- This part closes the top of a drone's plug-in obstacle sensor. The sensor sends infrared out on four sides and receives the echoes through its top.
- Datum: the receiver's vertical axis at the seam with the base; y to the rear.
- Base outline at the seam: x ±13.3, y -17.5 to 13.3, with bulges to x ±14.4 between y = -3.6 and 3.6. Round the side and rear emitters the base has the lower halves of 5.3 mm collars, which reach x = ±15.6 and y = 14.5.
- Four tabs of the base, at x = ±7, stand 1 mm above the seam and locate this part by the inner faces of its front and rear walls, at y = -16.45 and 12.25.
- Board: top face at z = -2.1, resting on two towers of the base at (±6.2, -2.5), which are open from below.
- Emitters: 3 mm in diameter, at z = 0, facing front, rear and both sides.
- A 6.1 mm round window on the axis, with a 7.8 mm flange under the roof, covers the receiver.
- The emitters' light must not reach the receiver inside the unit.
- Up to 15 mm is free above the seam.
- Load: a thumb's press when it is plugged in.
- Yearly need: 200,000.

Stray light decides the inside. A tube round the receiver, 8.9 mm in bore with a wall of about 1 mm, hangs from the roof to 0.15 mm above the board. The emitters sit outside it, so very little of their light can reach the receiver without first leaving the unit. Opaque ABS does the rest.

Two bosses come down beside the tube onto the board, over the base's towers. Screws from below clamp board, base and cover together there, and no screw shows on top.

The emitters' holes are 3.2 mm and centred on the seam, so this half only needs half-round notches and its mould opens straight. The roof is 5.2 mm above the seam and steps down to 3.4 mm at the sides, with 1.05 mm walls. A 6.3 mm hole takes the window. Fine ribs and beads, 0.3 mm high, decorate the top.

CAD program (build123d, mm):

```python
"""Obstacle cover."""

import functools
import math
from build123d import *

WALL = 1.05  # shells and small housings
DRAFT = 2
RIB_DRAFT = 0.5
LARGE_SCREW = (1.7, 6)
BOARD_T = 0.8
UNIT_BASE_H = 5.4
UNIT_HALF, UNIT_REAR, UNIT_FRONT, UNIT_LEDGE, UNIT_TOP, UNIT_PANEL_HALF = 13.3, 13.3, -17.5, 3.4, 5.2, 10.8
BULGE_PLAN, BULGE_H = [(12.4, 5.4), (14.4, 3.6), (14.4, -3.6), (12.4, -5.4)], 4.2
FIELD_PLAN, FIELD_RIBS, FIELD_PITCH, FIELD_RIB, FIELD_H = [(5.4, 10.8), (8.6, -2), (6.4, -14.7)], 7, 1.25, 0.65, 0.3  # ribs a side
FIELD_BEAD, FIELD_MARGIN = 0.7, 0.3
DOME_R = 3.05
EMITTERS = ((0, 15.9), (90, 15.1), (180, 15.9), (270, 17.6))  # heading, and the tip's distance from the receiver's axis
EMITTER_D = 3
EMITTER_COLLAR_D, EMITTER_COLLAR_L = 5.3, 1.2  # at the sides and the rear
UNIT_BOARD_Z, UNIT_SCREW = -2.9, (6.2, -2.5)
BAFFLE_D = 9  # keeps the emitters' stray light from the receiver
ON_BASE = (Align.CENTER, Align.CENTER, Align.MIN)


def tan(degrees):
    return math.tan(math.radians(degrees))


def both_sides(half):
    """A whole outline from the points on its +x side."""
    return [*half, *[(-x, y) for x, y in reversed(half) if x]]


def outline(points, inset=0):
    with BuildSketch() as sketch:
        Polygon(*points, align=None)
        if inset:
            offset(amount=-inset, kind=Kind.INTERSECTION)
    return sketch.sketch


def oblong(x0, x1, y0, y1, radius=0):
    with BuildSketch() as sketch:
        with Locations(((x0 + x1) / 2, (y0 + y1) / 2)):
            Rectangle(abs(x1 - x0), abs(y1 - y0))
        if radius:
            fillet(sketch.vertices(), radius)
    return sketch.sketch


def drafted(sketch, z0, z1, angle):
    """The sketch, true to size at z0, drawn to z1; its sides lean in by the angle."""
    way = math.copysign(1, z1 - z0)
    with BuildPart() as body:
        extrude(Pos(0, 0, z0) * sketch, abs(z1 - z0), dir=(0, 0, way))
        if angle:
            draft([f for f in body.faces() if abs(f.normal_at().Z) < 0.5], Plane((0, 0, z0), z_dir=(0, 0, way)), angle)
    return body.part


def pin(x, y, root, tip, d, angle=RIB_DRAFT):
    """A drafted round post or hole whose diameter holds at its tip."""
    with BuildPart() as body:
        with Locations(Plane((x, y, root), z_dir=(0, 0, tip - root))):
            if angle:
                Cone(d / 2 + abs(tip - root) * tan(angle), d / 2, abs(tip - root), align=ON_BASE)
            else:
                Cylinder(d / 2, abs(tip - root), align=ON_BASE)
    return body.part


def along_x(x0, x1, d, y=0, z=0):
    with BuildPart() as body:
        with BuildSketch(Plane.YZ.offset(x0)), Locations((y, z)):
            Circle(d / 2)
        extrude(amount=x1 - x0)
    return body.part


def slope(points, inset=0, side=1):
    """The plane through three points, facing up, set in by a wall."""
    a, b, c = (Vector(side * x, y, z) for x, y, z in points)
    normal = (b - a).cross(c - a).normalized()
    normal *= math.copysign(1, normal.Z)
    return Plane(a - normal * inset, z_dir=normal)


def pair(shape):
    """The shape and its image on the other side."""
    return [shape, shape.mirror(Plane.YZ)]


def pilot_hole(x, y, mouth, floor, screw):
    return pin(x, y, mouth, floor, 0.8 * screw[0])


def boss_d(screw):
    return screw[0] + 1.8


@functools.cache
def unit_form(upper, inset=0):
    plan = oblong(inset - UNIT_HALF, UNIT_HALF - inset, UNIT_FRONT + inset, UNIT_REAR - inset, max(1 - inset, 0.3))
    bulges = outline(both_sides(BULGE_PLAN), inset)
    with BuildPart() as form:
        if upper:
            add(drafted(plan, 0, UNIT_LEDGE - inset, DRAFT))
            add(drafted(oblong(inset - UNIT_PANEL_HALF, UNIT_PANEL_HALF - inset, UNIT_FRONT + inset, UNIT_REAR - inset), 0, UNIT_TOP - inset, DRAFT))
            with BuildPart(mode=Mode.PRIVATE) as humps:
                add(drafted(bulges, 0, BULGE_H + 0.6 - inset, DRAFT))
                for side in (1, -1):
                    split(bisect_by=slope(((UNIT_PANEL_HALF, 0, BULGE_H + 0.4), (14, 1, UNIT_LEDGE), (14, -1, UNIT_LEDGE)), inset, side), keep=Keep.BOTTOM)
            add(humps.part)
        else:
            add(drafted(plan, 0, inset - UNIT_BASE_H, DRAFT))
            add(drafted(bulges, 0, inset - UNIT_BASE_H, DRAFT))
        if not inset:
            for way, face in ((0, BULGE_PLAN[1][0]), (90, UNIT_REAR), (180, BULGE_PLAN[1][0])):
                collar = Rot(0, 0, way) * along_x(face - WALL / 2, face + EMITTER_COLLAR_L, EMITTER_COLLAR_D)
                add(collar.split(Plane.XY, Keep.TOP if upper else Keep.BOTTOM))
    return form.part


def emitter_holes():
    return [Rot(0, 0, heading) * along_x(9, 20, EMITTER_D + 0.2) for heading, _ in EMITTERS]


def field_spans(x):
    """Where the rib at x runs: from edge to edge of the field, broken by the dome."""
    rear, widest, front = FIELD_PLAN
    ends = [y + (widest[1] - y) * max(x - edge, 0) / (widest[0] - edge) for edge, y in (front, rear)]
    gap = math.sqrt(max((DOME_R + 0.4) ** 2 - (x - FIELD_RIB / 2) ** 2, 0))
    return [(ends[0], -gap), (gap, ends[1])] if gap else [ends]


board_top = UNIT_BOARD_Z + BOARD_T
with BuildPart() as cover:
    add(unit_form(True))
    add(unit_form(True, WALL), mode=Mode.SUBTRACT)
    with BuildSketch(Plane.XY.offset(UNIT_TOP)):  # the field of fine ribs
        for k in range(FIELD_RIBS):
            x = (k + 0.5) * FIELD_PITCH
            for y0, y1 in field_spans(x):
                add(oblong(x - FIELD_RIB / 2, x + FIELD_RIB / 2, y0, y1))
        mirror(about=Plane.YZ)
    extrude(amount=FIELD_H)
    with BuildSketch(Plane.XY.offset(UNIT_TOP)):  # and the bead along each side of it
        edge = [(x + FIELD_MARGIN, y) for x, y in FIELD_PLAN]
        add(outline([*edge, *[(x + FIELD_BEAD, y) for x, y in reversed(edge)]]))
        mirror(about=Plane.YZ)
    extrude(amount=FIELD_H)
    for x, z in ((UNIT_PANEL_HALF - 0.65, UNIT_TOP), (UNIT_HALF - 0.65, UNIT_LEDGE)):  # beads along the two steps
        add(pair(drafted(oblong(x - 0.4, x + 0.4, UNIT_FRONT + 0.8, UNIT_REAR - 0.8), z, z + FIELD_H, 30)))
    add(pin(0, 0, UNIT_TOP - WALL, UNIT_TOP, 2 * DOME_R + 0.2, 0), mode=Mode.SUBTRACT)
    add(emitter_holes(), mode=Mode.SUBTRACT)
    add(pin(0, 0, UNIT_TOP - WALL, board_top + 0.15, BAFFLE_D + 2 * WALL))
    add(pin(0, 0, board_top, UNIT_TOP - WALL, BAFFLE_D - 0.1), mode=Mode.SUBTRACT)
    add(pair(pin(*UNIT_SCREW, UNIT_TOP - WALL, board_top, boss_d(LARGE_SCREW))))
    add(pair(pilot_hole(*UNIT_SCREW, board_top, UNIT_TOP - WALL - 0.2, LARGE_SCREW)), mode=Mode.SUBTRACT)

result = cover.part
```
